We need a counterweight for a crankshaft that turns at 3,000 rpm: about 5,600 g mm, opposite the crank. It sits on a 25 mm seat with a 6 mm key on the crank's side, which stands 2.5 out of the shaft.

Positions along the shaft, from the pump's joint face: the shaft's shoulder is at 51, orbiting screw heads end at 49.7, and the housing's fixed nose starts at 65. A ground ring between the weight and the bearing at 69 passes through the nose. A locknut clamps the whole stack, so the faces must be parallel.

Around it is a bellows of 96 bore, which leans in by up to 1.5 mm here. Its end flange, 95 in the bore, must slide over the weight at assembly. The place is dry and in air. Quantity: 3,000 a year.

A half disc puts the mass where it counts, and a full hub of 19 radius keeps metal round the bore. With a radius of 45 and a thickness of 12.7 the moment is 2/3 x (45³ - 19³) x 12.7 x 0.00785 = 5,600 g mm. The keyway, cut on the light side, adds a little.

The radius is nearly as large as the room allows. It leaves 2.5 mm inside the flange, if that is held central as it slides over, and about 1.5 mm to the leaning bellows. At a radius of 42 the weight would have to be 15.9 thick, and there are only 14 mm between shoulder and nose. At 12.7 it clears the nose by 1.3.

S235 plate is dense enough and cuts well on the laser, so no tool is needed. The bore is reamed and the keyway broached, 2.8 deep for the key's 2.5. Both faces are ground, because they carry the clamped stack.

The part in FreeCAD (millimetres):

```python
"""Front weight. z = 0 is its face on the shaft's shoulder, 51 from the joint face; z runs toward the bearing, and the crank points to +x."""

from math import sqrt

import FreeCAD as App
import Part
from FreeCAD import Vector

MAIN = (25, 62, 17)
WEIGHT_T = (12.7, 11.4)
WEIGHT_R = (45, 31)
WEIGHT_HUB = 19
KEY_W = 6
KEY_RISE = 2.8


def keyed_bore(d, length):
    hole = Part.makeCylinder(d / 2, length)
    key = Part.makeBox(d / 2 + KEY_RISE, KEY_W, length, Vector(0, -KEY_W / 2, 0))
    return hole.fuse(key)


def weight_outline(radius, fillet=2):
    """Half disc on the -x side with a round hub, its corners filleted."""
    # Fillet centres at the rim and at the hub
    outer = Vector(-fillet, sqrt((radius - fillet) ** 2 - fillet**2), 0)
    inner = Vector(fillet, sqrt((WEIGHT_HUB + fillet) ** 2 - fillet**2), 0)

    # Ends of the fillets
    rim = outer * (radius / (radius - fillet))
    flat_out = Vector(0, outer.y, 0)
    flat_in = Vector(0, inner.y, 0)
    hub = inner * (WEIGHT_HUB / (WEIGHT_HUB + fillet))

    d = fillet * sqrt(0.5)
    diagonal = Vector(d, d, 0)
    upper = [
        Part.Arc(rim, outer + diagonal, flat_out).toShape(),
        Part.LineSegment(flat_out, flat_in).toShape(),
        Part.Arc(flat_in, inner - diagonal, hub).toShape(),
    ]
    lower = [e.mirror(Vector(0, 0, 0), Vector(0, 1, 0)) for e in reversed(upper)]
    hub_arc = Part.Arc(hub, Vector(WEIGHT_HUB, 0, 0), Vector(hub.x, -hub.y, 0)).toShape()
    rim_arc = Part.Arc(Vector(rim.x, -rim.y, 0), Vector(-radius, 0, 0), rim).toShape()
    return Part.Face(Part.Wire(upper + [hub_arc] + lower + [rim_arc]))


radius = WEIGHT_R[0]
bore = MAIN[0]
length = WEIGHT_T[0]

part = weight_outline(radius).extrude(Vector(0, 0, length))
part = part.cut(keyed_bore(bore, length))

result = part.removeSplitter()
Part.show(result)
```
